Two shafts in a steering servo end in its glass-filled nylon cover, which needs a bearing for each. One design must serve both.

Each goes into a moulded hole, 3.5 mm across and 1.5 mm deep. Taking the bottom of that hole as zero, the shafts reach to 0.2 mm from it, and the nearest gear's face lies 1.7 mm from it. The shafts are hardened steel, 1.785 mm thick, with 0.15 mm chamfers.

One shaft stands still and pushes sideways with up to about 220 N in a knock. The other turns at about 575 rpm with up to about 80 N. Grease is present. The cover is lowered over both shafts at once, out of the assembler's sight. Gear centres depend on these bearings, so play must be a few hundredths at most. Yearly need: 200,000.

In bare nylon the still shaft would press with about 220 / (1.785 x 1.05) = 117 MPa, more than the plastic stands for long. A brass bush takes that and spreads it over its larger outside, where the nylon sees about 50 MPa.

It is turned from C360 bar, 3.54 mm across and 1.6 mm long. A straight knurl bites into the 3.5 mm hole and keeps the bush from turning. It stands 0.1 mm out of the hole, so a gear that floats up meets brass and not the cover.

The bore is reamed to 1.8 mm, which gives 0.015 mm of play. Its mouth has a 0.2 mm chamfer, twice that of the other edges. With the chamfers on the shafts, it lets the cover find both of them blind.

CAD program (CadQuery, mm):

```python
"""Pin bush. Its straight knurl is drawn smooth."""

import cadquery as cq

edge_break = 0.1
pin_bore = 1.8
bush_d = 3.54
bush_l = 1.6

mouth = 2 * edge_break

result = (
    cq.Workplane("XY")
    .circle(bush_d / 2)
    .circle(pin_bore / 2)
    .extrude(bush_l)
    .faces("<Z")
    .edges()
    .chamfer(edge_break)
    .faces(">Z")
    .edges(cq.selectors.RadiusNthSelector(1))
    .chamfer(edge_break)
    .faces(">Z")
    .edges(cq.selectors.RadiusNthSelector(0))
    .chamfer(mouth)
)
```
